Front shell of a battery keypad lock on a locker door. Datum: knob axis at the door's face; x toward the battery end, y up, z outward.

- Knob hub 9.85 mm on the axis, sealed by a 9.5 × 1.5 O-ring; a driver turns below z = 11.2.
- Twelve 4.2 × 3.2 switches at x = 38 to 98, every 12, y = ±6; button tops at z = 17, board front at 14.5.
- Lenses, 4.2 mm, at (110.7, ±6.6) and (112, 0).
- Flush film, 130.7 × 26 × 0.3 mm, from x = −10.7.
- Catch pin, 3 mm, at (14.2, −3.1), ending at z = 14.
- Catch spring, 4 mm, along x from 11.8 to 19 at y = −11.2, its front at z = 10.85.
- Motor's gearbox, 12 mm high, x = 29.7 to 38.7, centred on y = −2, its front at z = 12.5.
- Back plate, 31.3 mm high, inside; M2.5 screws at (−11, ±11.6) and (62, ±12), seats at z = 3; M3 from the door at (111, −14.9).
- Battery drawer's cap from x = 119.6, or 122.3 beyond z = 15.3; M2 screw from above at x = 116, z = 7.
- Knob forced with 5 N m; at most 45 mm high.
- Damp wiping; 30,000 a year.

A thin shell with a bearing, threads and a visible face suits zinc die casting, plated with copper and nickel, and 30,000 a year pay for the die. The button tops set the face at z = 17. It is 1.5 mm thick, lowered 0.3 mm for the film, which leaves 1 mm of air over the board. Windows 7.6 mm square let the switches through.

The knob runs in a 10 mm bore, in a boss 16 mm across at its root. A 12.2 mm counterbore leaves about 1.2 mm for the 1.5 mm cord, which seals it. A rib ties this boss to both side walls, and another ties in the pin's 3.2 mm socket.

The body is widest, 39 mm, at z = 12.5 and leans in both ways from there, so the die can part at that line. Screw bosses run into the side walls; the M2.5 threads are 6 mm deep.

The part in CadQuery (millimetres):

```python
"""Housing."""

import cadquery as cq
from math import radians, tan

DEPTH, PARTING, WALL = 17, 12.5, 1.5
DRAFT, CORE_DRAFT, ROOT_R = 1, 1.5, 0.3
LEFT, STEP_X, SEAM_X, RIGHT = -17.5, 26, 119.5, 129.5
NOSE_HALF, BODY_HALF, BODY_LEAN = 17.4, 19.5, 10
END_R, NOSE_R, CAP_R = 72, 6.5, 8.5  # both ends are bowed
FACE_HALF, BEVEL = 15.2, 4.3
TONGUE_X, TONGUE_HALF = 122.2, 14.2  # the face reaches into the cap
ROOM_LEFT, ROOM_HALF, ROOM_R = -15.9, 15.8, 5
CEILING = DEPTH - WALL
GAP = 0.15
CAP_SCREW_X, CAP_SCREW_Y, CAP_SCREW_Z = 116, 17.7, 7
CAP_THREAD, CAP_SCREW_L = (2, 0.4), 5  # the screw is threaded in the housing, and its tip pins the drawer
PAD_TOP = 3
CASE_SCREWS = [(-11, 11.6, 135), (-11, -11.6, 225), (62, 12, 90), (62, -12, 270)]  # x, y, way to the wall
MOUNT_AT, MOUNT_R = (111, -14.9), 2.6  # rear mounting screw
CASE_THREAD, MOUNT_THREAD = (2.5, 0.45, 6), (3, 0.5, 7.2)  # size, pitch, depth
BAFFLE_X = 80
PARTITION = 29.4, 31.9  # a wall of both halves round the gearbox shuts the catch off from cells and key windows
RECESS = 0.3
FILM_R = 1.2
FILM_LEFT, FILM_RIGHT, FILM_HALF = -10.7, 120, 13
KEY_PITCH = 12
KEY_X = 38
KEY_WINDOW = 7.6
KEYS = [(KEY_X + KEY_PITCH * column, row * KEY_PITCH / 2) for row in (1, -1) for column in range(6)]
LAMPS = [(110.7, 6.6), (112, 0), (110.7, -6.6)]
LENS_D, LENS_T, LENS_SEAT = 4.2, 1.1, 0.5  # trapped between a conical seat and the overlay
BOARD_TOP = 14.5
BOARD_HALF = 13.8
RAILS = [(35, 57), (67, 106)]
HUB_D, SEAL_D, SEAL_DEPTH = 10, 12.2, 2
DRIVER_Z = 6.2
DRIVER_T = 5
DRIVER_TOP = DRIVER_Z + DRIVER_T
PLAY = 0.1  # running and slip fits
BEARING_Z = DRIVER_TOP + GAP
NOTCH_ANGLE = -60
PIVOT = (cq.Location((0, 0, 0), (0, 0, 1), NOTCH_ANGLE) * cq.Location((9.8, 10.7, 0))).toTuple()[0][:2]  # the catch's pin, in line with the driver's push on the catch
PIN_D = 3
PIN_L = 14
MOTOR_Z = 7.5
MOTOR_H = 10


def outline(z, left, right, half, corner):
    """An oblong with bowed ends and round corners."""
    bow = half**2 / (2 * END_R)
    wire = (
        cq.Workplane(origin=(0, 0, z))
        .moveTo(left + bow, -half)
        .lineTo(right - bow, -half)
        .threePointArc((right, 0), (right - bow, half))
        .lineTo(left + bow, half)
        .threePointArc((left, 0), (left + bow, -half))
        .close()
        .val()
    )
    return wire.fillet2D(corner, wire.Vertices())


def prism(wire, height, draft=0):
    """A drafted prism on the given outline."""
    return cq.Workplane(obj=wire).toPending().extrude(height, taper=draft)


def rib(x0, x1, y0, y1, start, end, draft=CORE_DRAFT):
    """A drafted rib on the given root."""
    return (
        cq.Workplane(origin=((x0 + x1) / 2, (y0 + y1) / 2, start))
        .rect(abs(x1 - x0), abs(y1 - y0))
        .extrude(end - start, taper=draft)
    )


def peg(at, d, start, end, draft=CORE_DRAFT):
    """A drafted boss or core pin, d across at its root."""
    height = abs(end - start)
    return cq.Workplane(obj=cq.Solid.makeCone(
        d / 2, d / 2 - height * tan(radians(draft)), height, cq.Vector(*at, start), cq.Vector(0, 0, end - start)
    ))


def pad(at, way, d, z, draft):
    """A pad for a screw or the catch's pin that runs out the given way, to a wall or the knob's boss, d across at z and wider above."""
    grow = 2 * DEPTH * tan(radians(draft))
    return (
        cq.Workplane(origin=(3, 0, z))
        .slot2D(6 + d, d)
        .workplane(offset=DEPTH)
        .slot2D(6 + d + grow, d + grow)
        .loft(ruled=True)
        .rotate((0, 0, 0), (0, 0, 1), way)
        .translate((*at, 0))
    )


def tapped(at, z, thread):
    """A blind tapped hole that rises from z, with its tap drill's point."""
    d, pitch, depth = thread
    r, floor = (d - pitch) / 2, depth + 2 * pitch
    return (
        cq.Workplane("XZ")
        .polyline([(0, 0), (d / 2, 0), (d / 2, depth), (r, depth), (r, floor), (0, floor + 0.6 * r)])
        .close()
        .revolve(360, (0, 0, 0), (0, 1, 0))
        .translate((*at, z))
    )


def bevel(inset=0):
    """What lies under the face and its 45 degree bevel."""
    face = outline(-1, LEFT + BEVEL, RIGHT - BEVEL, FACE_HALF, 2.5)
    foot = face.offset2D(DEPTH + 1 - 1.4 * inset)[0]
    return prism(foot, DEPTH + 1 - inset, 45).faces(">Z").edges().fillet(1.5)


def skin():
    """The outside of housing and cap: a slim nose, and a taller body that leans in toward the door."""
    nose = outline(PARTING, LEFT, STEP_X + 20, NOSE_HALF, NOSE_R)
    bow = BODY_HALF**2 / (2 * END_R)
    body = (
        cq.Workplane(origin=(0, 0, PARTING))
        .moveTo(STEP_X + 4, -BODY_HALF)
        .lineTo(RIGHT - bow, -BODY_HALF)
        .threePointArc((RIGHT, 0), (RIGHT - bow, BODY_HALF))
        .lineTo(STEP_X + 4, BODY_HALF)
        .lineTo(STEP_X, BODY_HALF - 4)
        .lineTo(STEP_X, 4 - BODY_HALF)
        .close()
        .val()
    )
    body = body.fillet2D(CAP_R, [v for v in body.Vertices() if v.Center().x > SEAM_X])
    return (
        prism(nose, DEPTH, DRAFT)
        .union(prism(nose, -PARTING, DRAFT))
        .union(prism(body, DEPTH, DRAFT))
        .union(prism(body, -PARTING, BODY_LEAN))
        .intersect(bevel())
    )


def housing_room():
    return prism(outline(0, ROOM_LEFT, RIGHT + 10, ROOM_HALF, ROOM_R), DEPTH, CORE_DRAFT).intersect(bevel(WALL))


def seam():
    """What lies beyond the seam between housing and cap, on the cap's side."""
    x, slope = SEAM_X, tan(radians(0.8))
    return (
        cq.Workplane("XZ")
        .polyline([(x - slope * PARTING, 0), (x, PARTING), (x - slope * PARTING, 2 * PARTING), (x + 200, 2 * PARTING), (x + 200, 0)])
        .close()
        .extrude(2 * BODY_HALF, both=True)
        .cut(prism(outline(CEILING, STEP_X, TONGUE_X, TONGUE_HALF, 2), 2 * WALL))
    )


def cap_screw_seat():
    at = cq.Vector(CAP_SCREW_X, CAP_SCREW_Y, CAP_SCREW_Z)
    return cq.Workplane(obj=cq.Solid.makeCylinder(4.5 / 2, 30, at, cq.Vector(0, 1, 0)))


def cap_screw_hole(d, depth):
    at = cq.Vector(CAP_SCREW_X, CAP_SCREW_Y, CAP_SCREW_Z)
    return cq.Workplane(obj=cq.Solid.makeCylinder(d / 2, depth, at, cq.Vector(0, -1, 0)))


def lens_body(play=0):
    return (
        cq.Workplane()
        .circle((LENS_D + play) / 2)
        .extrude(-(LENS_T + play))
        .faces("<Z")
        .edges()
        .chamfer(LENS_SEAT + play)
    )


inside = housing_room()
for (x, y, way), z in *[(screw, PAD_TOP) for screw in CASE_SCREWS], ((*PIVOT, 170), BEARING_Z):
    inside = inside.cut(pad((x, y), way, 5.6, z, CORE_DRAFT))
inside = inside.cut(pad(MOUNT_AT, 270, 2 * MOUNT_R, 0, DRAFT))
inside = inside.cut(peg((0, 0), 16, CEILING, BEARING_Z))  # knob bearing
for x0, x1 in RAILS:
    for s in (1, -1):
        inside = inside.cut(rib(x0, x1, s * (BOARD_HALF - 0.5), s * ROOM_HALF, CEILING, BOARD_TOP + 2 * GAP))
roots = [edge for root in inside.faces(">Z").val().innerWires() for edge in root.Edges()]
inside = inside.newObject(roots).fillet(ROOT_R)
wall = ROOM_HALF + 1
for tie in (
    rib(-1.1, 1.1, -wall, wall, CEILING, BEARING_Z + 0.3),  # ties the bearing to both walls
    rib(PIVOT[0] - 1.1, PIVOT[0] + 1.1, -wall, PIVOT[1], CEILING, BEARING_Z + 0.3),  # ties the pivot, and keeps the spring in
    rib(*PARTITION, -wall, wall, CEILING, MOTOR_Z + MOTOR_H / 2 + GAP),
    rib(BAFFLE_X - 1, BAFFLE_X + 1, -wall, wall, CEILING, BOARD_TOP + 2 * GAP),
):
    inside = inside.cut(tie)

housing = skin().cut(seam()).cut(inside)
housing = (
    housing.edges("|Y")
    .edges(cq.selectors.BoxSelector(
        (PARTITION[0] - PLAY, -BODY_HALF, CEILING - PLAY),
        (PARTITION[1] + PLAY, BODY_HALF, CEILING + PLAY),
    ))
    .fillet(ROOT_R)
)
housing = housing.cut(prism(outline(DEPTH, FILM_LEFT - 0.1, FILM_RIGHT + 0.1, FILM_HALF + 0.1, FILM_R + 0.1), -RECESS))

# windows for the switches, and seats for the lenses
windows = cq.Sketch().push(KEYS).rect(KEY_WINDOW, KEY_WINDOW).reset().vertices().fillet(2.5).reset()
housing = housing.cut(cq.Workplane(origin=(0, 0, DEPTH)).placeSketch(windows).extrude(-WALL, taper=3))
for at in LAMPS:
    housing = housing.cut(lens_body(PLAY).translate((*at, DEPTH - RECESS)))

# knob bore, seal seat, pivot socket and threads
housing = (
    housing.cut(cq.Workplane().circle(HUB_D / 2).extrude(DEPTH))
    .cut(peg((0, 0), SEAL_D, BEARING_Z, BEARING_Z + SEAL_DEPTH, DRAFT))
    .cut(peg((0, 0), SEAL_D + 0.6, BEARING_Z, BEARING_Z + 1, 25))
    .cut(peg(PIVOT, PIN_D + 2 * PLAY, BEARING_Z, PIN_L + 0.5, DRAFT))
    .cut(peg(PIVOT, PIN_D + 1, BEARING_Z, BEARING_Z + 1, 40))
)
for x, y, _ in CASE_SCREWS:
    housing = housing.cut(tapped((x, y), PAD_TOP, CASE_THREAD))
housing = (
    housing.cut(tapped(MOUNT_AT, 0, MOUNT_THREAD))
    .cut(cap_screw_seat())
    .cut(cap_screw_hole(CAP_THREAD[0], CAP_SCREW_L))
)

result = housing
```
